- The beam carries a dozer blade at its two ends and rocks sideways on one central pivot.
- Datum: the faces of two plastic pads behind it, centred 250 mm each side of the middle, each 80 × 44 mm. The beam slides on them with about 0.6 mm of play.
- Pivot: a steel sleeve, 50.8 mm outside and 68.5 mm long, runs fore and aft through the beam's middle from its back face, and is welded in. A grease nipple with a 7 mm hexagon stands on the sleeve's top.
- The blade's two hinge plates are welded to the ends; their inner faces are 840 mm apart.
- Two lugs for the tilt actuator stand on top, 345 mm to one side.
- Load: 2.2 kN backward at the blade's end, 900 mm off centre.
- Wet sand. Five a year.

A push on one end of the blade bends the beam over a pad and twists it against the pivot. A closed square tube takes both, and gives the pads a flat back to slide on.

- I saw 63.5 mm square S355 tube with a 3.175 mm wall to 840 mm. It is just large enough for the 50.8 mm sleeve: the hole ends where the tube's 6 mm corners begin.
- At the pad the near hinge plate brings 3.4 kN × 176 mm = 598 N m: 43 MPa.
- The weakest section is the middle, where the sleeve's hole takes most of the front and back walls. It carries about 520 N m from the far end: 113 MPa, even without the sleeve's help.
- The hole is milled 0.2 mm over the sleeve's size, for welding.
- A 16 mm hole in the top admits a grease gun's coupler, and a 7 mm hole below drains the tube.

The part in CadQuery (millimetres):

```python
"""Tilt beam. It lies along X with Z up, and the origin is in its middle; its back is +Y, where the pads' faces lie at Y = 32.35."""

import cadquery as cq

WELD_GAP = 0.2
BIG_TUBE_WALL = 3.175
BIG_TUBE = 63.5
BIG_TUBE_R = 6
TILT_HALF = 420
TILT_SLEEVE_D = 50.8


def rounded_bar(long, side, r):
    return cq.Workplane("XY").box(long, side, side).edges("|X").fillet(r)


part = rounded_bar(2 * TILT_HALF, BIG_TUBE, BIG_TUBE_R).cut(
    rounded_bar(2 * TILT_HALF, BIG_TUBE - 2 * BIG_TUBE_WALL, BIG_TUBE_R - BIG_TUBE_WALL)
)
part = part.cut(cq.Workplane("XZ").circle((TILT_SLEEVE_D + WELD_GAP) / 2).extrude(BIG_TUBE, both=True))
part = part.cut(cq.Workplane("XY").circle(16 / 2).extrude(BIG_TUBE))  # over the grease nipple
part = part.cut(cq.Workplane("XY").circle(7 / 2).extrude(-BIG_TUBE))  # drain

result = part
```
